Turning body of a 13 inch wheel with a motor inside, 5,000 a year. Zero is the tyre's middle, plus is outward; sizes in mm.

- Motor ring, pressed in: 136 across, from -32 to 20. Its knurled end, 8 long, carries the torque when you are warm and have grown away from it.
- Front cover: face at 35.5, spigot 104, four M4 on a 116 circle, outside its O-ring.
- Rear cover: face at -36, spigot 137, four M4 on 148.
- Tyre: tube type, 2.5 bar, beads on 165 with outer faces at plus and minus 28, flanges 188 across. You carry the front bead. A loose ring carries the rear one; it slides over 159, reaches to -0.3 and is held by eight M5 on 148.
- Valve: 8 thick, at 8 and 76 degrees, sliding in from the rear with the tube.

Loads are 1.5 kN upright, 0.74 kN sideways and 51 N m. It lives outdoors.

The motor needs a barrel of about 141 mm and the tyre a seat of 165 mm. Filling the space between would make a heavy, thick casting. Instead two thin barrels, the rim's 3 mm thick, are joined by a 3.5 mm web near the tyre's middle.

The rim barrel stops at zero, where the loose ring takes over. Behind the web the body narrows to 141.6 mm, then widens to an 8 mm flange, 159 mm across, that guides the ring and takes the M5 and M4 threads. That waist is an undercut, so the A380 die has two side jaws.

The front screws lie outside the O-ring. Bosses 4 mm high under the 6 mm flange keep their holes blind, and so watertight. An 8.4 mm slot from the rear lets the valve in. Seats are turned, and the outside is powder coated.

CAD program (CadQuery, mm):

```python
"""W1 hub."""

import cadquery as cq

LEAD_IN = 0.5
RING_STOP = 0.5  # shoulder for the flux ring
PILOT_STEP, PILOT_L = 0.5, 3.7  # the rear cover's pilot is so much wider than the flux ring's seat, a side
FLANGE_T = 6  # a tapped flange
CORD_DEPTH = 1.2
CORD_WIDTH = 2
M5_D = 5
M4_D, M4_DRILL = 4, 3.3
M4_THREAD, M4_DEPTH = 6.6, 7.7
STACK, RING_R, RING_OVER = 50, 68, 1
SHIFT, FACE, REAR, SEAT = -6, 35.5, 36, 82.5
RIM_R, BEAD, LIP, LIP_R, WALL = 94, 28, 35, 88, 3
MOTOR_R, WAIST_R, FLANGE_R = 70.2, 70.8, 52
WEB_FRONT, WEB_BACK = 2, -1.5
JOINT_T, BOLT_R, BOLTS = 8, 74, 8
BOSS_R, BOSS_H = 4.4, 4
FRONT_SCREW_R, FRONT_SCREWS = 58, 4
BACK_SCREW_R, BACK_SCREWS = BOLT_R, 4
VALVE_Z, VALVE_SLOT, VALVE_FLOOR, VALVE_ANGLE = 8, 8.4, 71, 76


def turned(points):
    """A closed outline, revolved about Z; a third number rounds that corner."""
    corners = [p[:2] for p in points]
    sketch = cq.Sketch().polygon(corners + corners[:1])
    for u, v, radius in (p for p in points if len(p) == 3):
        sketch = sketch.reset().vertices(cq.selectors.NearestToPointSelector((u, v, 0))).fillet(radius)
    return cq.Workplane("XZ").placeSketch(sketch.reset()).revolve(360, (0, 0), (0, 1))


def round_about(shape, radius, z, count):
    return (
        cq.Workplane("XY", origin=(0, 0, z))
        .polarArray(radius, 0, 360, count)
        .eachpoint(lambda loc: shape.val().moved(loc), useLocalCoordinates=True)
    )


def mouth(r, z, way):
    """From a hub's face into its bore: the O-ring's recess and a lead-in."""
    floor = z + way * CORD_DEPTH
    return [(r + CORD_WIDTH, z), (r + CORD_WIDTH, floor), (r + 0.2, floor), (r, floor + way * 0.3)]


# W1's hub is also the front half of its rim; a web joins the two.
pilot_r = RING_R + PILOT_STEP
stop = SHIFT + STACK / 2 + RING_OVER
land = RING_R - RING_STOP
inner, lean = SEAT - WALL, 0.7
ceiling, flange = FACE - FLANGE_T, JOINT_T - REAR

bore = mouth(pilot_r, -REAR, 1) + [
    (pilot_r, PILOT_L - REAR), (RING_R, PILOT_L + 2 * PILOT_STEP - REAR), (RING_R, stop),
    (land, stop), (land, stop + 2.5), (land - 0.6, stop + 2.5),
]
front = [(land - 0.7, ceiling, 0.8), (FLANGE_R, ceiling)] + mouth(FLANGE_R, FACE, -1)[::-1]
dish = [
    (MOTOR_R, FACE), (MOTOR_R + lean, WEB_FRONT, 1.5), (inner - lean, WEB_FRONT, 2), (inner, BEAD + WALL, 4),
    (LIP_R - 1.2, BEAD + WALL, 1.2), (LIP_R, LIP, 2), (RIM_R - 1, LIP),
]
edge = [(RIM_R, LIP - 1), (RIM_R, BEAD + 2)]
seat = [(RIM_R - 2, BEAD + 0.2), (SEAT, BEAD, 0.8)]
rebate = [(SEAT, 0), (inner, 0), (inner, WEB_BACK)]
waist = [(WAIST_R, WEB_BACK - 0.9, 1), (WAIST_R, flange + 0.9, 0.6)]
rear = [(inner, flange), (inner, LEAD_IN - REAR), (inner - LEAD_IN, -REAR)]

# Bosses under the front flange keep its screw holes blind, since they lie outside the O-ring.
boss = turned([
    (0, 1), (BOSS_R + 1.3, 1), (BOSS_R + 1.3, 0), (BOSS_R + 0.3, 0, 0.8), (BOSS_R, -BOSS_H, 1), (0, -BOSS_H),
])

# A blind tapped hole, from z = 0 down.
r, core_r = M4_D / 2, M4_DRILL / 2
tapped = turned([
    (0, 1), (r, 1), (r, -M4_THREAD), (core_r, -M4_THREAD), (core_r, -M4_DEPTH), (0, -M4_DEPTH - 0.6 * core_r),
])

through = JOINT_T + 2
back_screws = (
    cq.Workplane("XY", origin=(0, 0, -REAR))
    .polarArray(BACK_SCREW_R, 0, 360, BACK_SCREWS)
    .circle(M4_D / 2)
    .extrude(through, both=True)
)
rim_bolts = (
    cq.Workplane("XY", origin=(0, 0, -REAR))
    .polarArray(BOLT_R, 180 / BOLTS, 360, BOLTS)
    .circle(M5_D / 2)
    .extrude(through, both=True)
)

# the valve slides in from the rear, with its tube
valve = (
    cq.Workplane("YZ", origin=(VALVE_FLOOR, 0, 0))
    .center(0, -REAR)
    .slot2D(2 * (VALVE_Z + REAR) + VALVE_SLOT, VALVE_SLOT, 90)
    .extrude(RIM_R - VALVE_FLOOR)
    .rotate((0, 0, 0), (0, 0, 1), VALVE_ANGLE)
)

result = (
    turned(bore + front + dish + edge + seat + rebate + waist + rear)
    .union(round_about(boss, FRONT_SCREW_R, ceiling, FRONT_SCREWS))
    .cut(round_about(tapped, FRONT_SCREW_R, FACE, FRONT_SCREWS))
    .cut(back_screws)
    .cut(rim_bolts)
    .cut(valve)
)
```
